A robot vacuum's brush roller needs an end piece that takes the drive. The roller's core is a tube, 25 mm outside. Its bore is 19.2 mm at the mouth and narrows inward by 0.5° a side. Two opposite slots through its wall are 3.1 mm wide and 3 mm deep from the end.

Take the core's end as z 0, with z pointing out. The drive gear's face stands at z 2.6 and has a square socket of 7.3 mm, 7.8 mm deep, narrowing by 0.5° a side. The roller turns at 1,200 rpm, and the drive cuts out at 0.13 N m. A snap-on guard passes 14 mm from the axis.

To clean off hair, the owner unclips the guard, slides the roller away from the gear, where there is 6 mm of room, and drops it out. So the drive must let go within that distance, with no tool. Dust gets everywhere. 100,000 a year.

The joint to the core is permanent and the joint to the gear opens by hand, so they differ. Into the core goes a thin-walled skirt, 8 mm deep, with 0.08 mm of press on the diameter and the bore's own taper. Two keys in the core's slots carry the torque: 0.13 N m at 11 mm radius is 6 N on each.

Toward the gear stands a 7 mm square with rounded edges. It ends at z 7.2, so 4.6 mm of it lies in the socket, and the roller comes free within the 6 mm of room. Twisting it at the cut-out gives about 2 MPa.

A flange of 13.1 mm radius covers the core's end and clears the guard by 0.9 mm. Acetal slides easily in the socket and takes the wear of repeated removal. The square is cored from inside to keep its walls even, so it moulds without sinks.

The model, in FreeCAD:

```python
"""Drive plug."""

import math
import FreeCAD as App
import Part
from FreeCAD import Vector


def slope(angle):
    return math.tan(math.radians(angle))


DRAFT = 1
RIB_DRAFT = 0.5
PRESS = 0.08  # interference of a press fit, on the diameter
CORE_R = 12.5


def rounded_square(side, r, z):
    """The outline of a square about the z axis, with round corners."""
    c = side / 2 - r
    arcs = []
    for i, (x, y) in enumerate([(c, c), (-c, c), (-c, -c), (c, -c)]):
        angles = [math.radians(90 * i + a) for a in (0, 45, 90)]
        arcs.append([Vector(x + r * math.cos(a), y + r * math.sin(a), z) for a in angles])
    edges = []
    for i, points in enumerate(arcs):
        edges.append(Part.Arc(*points).toShape())
        edges.append(Part.LineSegment(points[2], arcs[(i + 1) % 4][0]).toShape())
    return Part.Wire(edges)


SQUARE = 7
CORE_BORE, KEY_W, KEY_L = 9.6, 3, 3

seat = CORE_BORE + PRESS / 2
rib_r = seat - 7.5 * slope(RIB_DRAFT)
rib = Part.makeCone(rib_r, seat, 7.5, Vector(0, 0, -7.5))
rib = rib.fuse(Part.makeCone(seat - 0.5, rib_r, 0.5, Vector(0, 0, -8)))
rib = rib.cut(Part.makeCone(seat - 1.9, seat - 2, 8, Vector(0, 0, -8)))

flange = Part.makeCylinder(CORE_R + 0.6, 2)  # the flange runs 0.9 clear of the guard

key_y0, key_y1 = seat - 0.5, CORE_R - 0.2
keys = [
    Part.makeBox(KEY_W, key_y1 - key_y0, KEY_L - 0.2, Vector(-KEY_W / 2, y, 0.2 - KEY_L))
    for y in (key_y0, -key_y1)
]

inset = (7.2 - 2) * slope(RIB_DRAFT)
square = Part.makeLoft(
    [rounded_square(SQUARE, 0.6, 2), rounded_square(SQUARE - 2 * inset, 0.6 - inset, 7.2)],
    True,
    True,
)

plug = flange.multiFuse([rib, square] + keys).removeSplitter()
plug = plug.cut(Part.makeCone(1.9, 1.9 - 5.4 * slope(DRAFT), 5.4))

result = plug.removeSplitter()
Part.show(result)
```
